A cleanroom robot's base stands at the rear on two swivel castors, and this piece carries one of them over an opening in the floor plate. Measured from the castor's swivel axis and the floor: the castor's top plate, 80 mm across the robot by 64 mm, bears upward at 100 mm height and has four 9 mm holes at 60 × 44 mm. The wheel sweeps a circle of 122 mm as it swivels. The floor plate's top lies at 35 mm, its opening is a circle of 126 mm about the swivel axis, and the chassis side wall is a vertical steel face 79 mm inboard, which ends 50 mm behind the axis. Room ends 65 mm outboard and 120 mm above the floor. One castor may take 1 kN when the robot's arm stops hard. 200 are needed a year.

The load comes up in the middle of an opening, so the piece has to span it and stand on the floor plate on both sides. A single bent U does that. I laser-cut it from 8 mm S235 and fold two legs down with a 12 mm inner radius. The legs are 136 mm apart inside, which leaves 7 mm beside the swivelling wheel. The U is 129 mm long and starts at the side wall, so it can be welded to wall and floor plate alike. Only the rear leg misses the wall, which ends 18 mm short of it; that leg is welded to the floor plate alone.

With 1 kN in the middle of 136 mm the moment is 34 N m. Across two M8 holes the top has 113 × 8²/6 = 1,205 mm³, so the stress is 28 MPa. The thickness is there for the threads: four M8 tapped through 8 mm give one diameter of engagement, and no nuts have to be held above the castor.

The model, in build123d:

```python
"""Castor bridge."""

from collections import defaultdict, namedtuple
from build123d import *

FLOOR_Z = 30
FLOOR_T = 5
FLOOR_TOP = FLOOR_Z + FLOOR_T
RAIL_X = 132
RAIL_T = 4
RAIL_FACE = RAIL_X + RAIL_T
CASTOR_X = 215
CASTOR_H = 100
BRIDGE_T = 8
CASTOR_BOLTS = [(x, y) for x in (-30, 30) for y in (-22, 22)]
X, Y, Z = Vector(1, 0, 0), Vector(0, 1, 0), Vector(0, 0, 1)
UPWARD = (Align.CENTER, Align.CENTER, Align.MIN)
PITCH = {2.5: 0.45, 3: 0.5, 4: 0.7, 5: 0.8, 6: 1, 8: 1.25, 10: 1.5, 12: 1, 16: 1.5}
Bore = namedtuple("Bore", "at along d depth kind sink", defaults=("plain", 0))


def tapped(m, points, along, depth, kind="tap"):
    """Tapped through, also with a "fine" pitch, or "blind" with that depth of thread."""
    return [Bore(Vector(p), along, m, depth, kind) for p in points]


def level(points, z):
    return [(x, y, z) for x, y in points]


def drill(holes):
    """Cuts these holes from the part that is being built; threads are plain, at the major diameter."""
    alike = defaultdict(list)
    for h in holes:
        alike[h[2:]].append(Plane(h.at, z_dir=h.along))
    for (d, depth, kind, sink), planes in alike.items():
        with Locations(*planes):
            Cylinder(d / 2, depth, align=UPWARD, mode=Mode.SUBTRACT)
            if kind == "blind":
                Cylinder((d - PITCH[d]) / 2, depth + 2 * PITCH[d], align=UPWARD, mode=Mode.SUBTRACT)
            if sink:
                Cone(sink / 2, d / 2, (sink - d) / 2, align=UPWARD, mode=Mode.SUBTRACT)


def sketch(points, plane=Plane.XY):
    """A closed outline. A third number rounds that corner, or chamfers it if it is negative."""
    with BuildSketch(plane) as s:
        Polygon(*[p[:2] for p in points], align=None)
        for u, v, size in (p for p in points if len(p) > 2 and p[2]):
            corner = s.vertices().sort_by_distance((u, v, 0))[0]
            fillet(corner, size) if size > 0 else chamfer(corner, -size)
    return s.sketch


def prism(points, axis, start, end, mode=Mode.ADD):
    """An outline extruded along x (its points are y, z), y (x, z) or z (x, y)."""
    plane = Plane.YZ.offset(start) if axis == X else Plane.XZ.offset(-start) if axis == Y else Plane.XY.offset(start)
    extrude(sketch(points, plane), end - start, dir=axis, mode=mode)


def folded(line, t, r):
    """The section of a bent sheet that lies to the left of this line; a third number gives a bend its own inner radius."""
    points = [Vector(*p[:2]) for p in line]
    left = [Z.cross(b - a).normalized() for a, b in zip(points, points[1:])]
    near, far = [], []
    for k, p in enumerate(points):
        a, b = left[max(k - 1, 0)], left[min(k, len(left) - 1)]
        q, turn, inner = p + (a + b) * (t / (1 + a.dot(b))), a.cross(b).Z, line[k][2] if len(line[k]) > 2 else r
        radii = (0, 0) if abs(turn) < 1e-9 else (inner + t, inner) if turn > 0 else (inner, inner + t)
        near.append((p.X, p.Y, radii[0]))
        far.append((q.X, q.Y, radii[1]))
    return near + far[::-1]


BRIDGE_TOP = CASTOR_H + BRIDGE_T
BRIDGE_HOLES = tapped(8, level(CASTOR_BOLTS, BRIDGE_TOP), -Z, BRIDGE_T)

with BuildPart() as p:
    prism(folded([(76, FLOOR_TOP), (76, BRIDGE_TOP), (-76, BRIDGE_TOP), (-76, FLOOR_TOP)], BRIDGE_T, 12), X, RAIL_FACE - CASTOR_X, 50)
    drill(BRIDGE_HOLES)

result = p.part
```
